A long suction tube hangs inside an aircraft engine's oil tank and shakes with the engine. A level disc ties it to the dipstick's guide tube and calms the oil surface.

- Guide tube: 10 mm outside, on the tank's axis.
- Suction tube: 14 mm outside, leaning 10° in the plane through both tubes; it crosses the disc's lower face 30.7 mm from the axis.
- Both tubes are stainless 304 and are joined to the disc for good.
- Strainer: a cylinder of 110 mm bore round the disc. The disc is lowered into it with the lid and must not touch it.
- Oil drawn by the pump passes the disc: leave at least three times the area of the tube's 12 mm bore.
- Shaken by an engine turning at up to 5,800 rpm; oil to 130 °C.
- 3,000 a year.

A flat plate does both jobs and needs no press tool. It is laser cut from 0.8 mm stainless 304, the metal of the tubes, and tumbled to take off the burrs.

The diameter is 106 mm. That leaves 2 mm all round inside the strainer, enough to lower it in. The ring-shaped gap is π × (55² - 53²) = 680 mm², six times the suction bore, so the pump is not starved and the surface is still broken up.

The central hole is 10.2 mm. The other is a slot, 14.7 × 14.2 mm, longer along the lean: a 14 mm tube at 10° needs 14.4 mm to pass through the plate's thickness. Both holes fit closely, so each tube can be welded all round, and 18 mm of solid plate between them carries the side load from one tube to the other.

CAD program (OpenSCAD, mm):

```openscad
// Baffle disc.

$fn = 96;

T = 1;  // sheet of the lid
THIN = 0.8;
PLAY = 0.2;
DOME_SLOPE = 15;
SHOULDER_R = 64.5;
SHOULDER_Z = 12.5;
OUTLET_AF = 24;
OUTLET_TUBE = 14;
OUTLET_R = 49;
OUTLET_LEAN = 10;
GUIDE_D = 10;
DISC_D = 106;
DISC_Z = -85;

function polar(r, angle) = [r * cos(angle), r * sin(angle)];

// Height of the lid's underside on its cone; like DISC_Z, from the plane where lid and tank meet.
function dome_z(r) = SHOULDER_Z + (SHOULDER_R - r) * tan(DOME_SLOPE);

HEX = polar(OUTLET_AF / sqrt(3), OUTLET_LEAN);  // the suction tube hangs from a hexagonal fitting, whose inner corner stands on the lid's cone
HEX_IN = HEX[0];
HEX_UP = HEX[1];
OUTLET_Z = dome_z(OUTLET_R - HEX_IN) + T / cos(DOME_SLOPE) - HEX_UP;

module slot(length, d) {
    hull()
        for (side = [-1, 1])
            translate([side * (length - d) / 2, 0])
                circle(d = d);
}

module disc() {
    linear_extrude(THIN)
        difference() {
            circle(d = DISC_D, $fn = 192);
            circle(d = GUIDE_D + PLAY);
            translate([OUTLET_R - (OUTLET_Z - DISC_Z) * tan(OUTLET_LEAN), 0])
                slot(0.5 + OUTLET_TUBE + PLAY, OUTLET_TUBE + PLAY);  // close to the leaning tube, and welded all round
        }
}

disc();
```
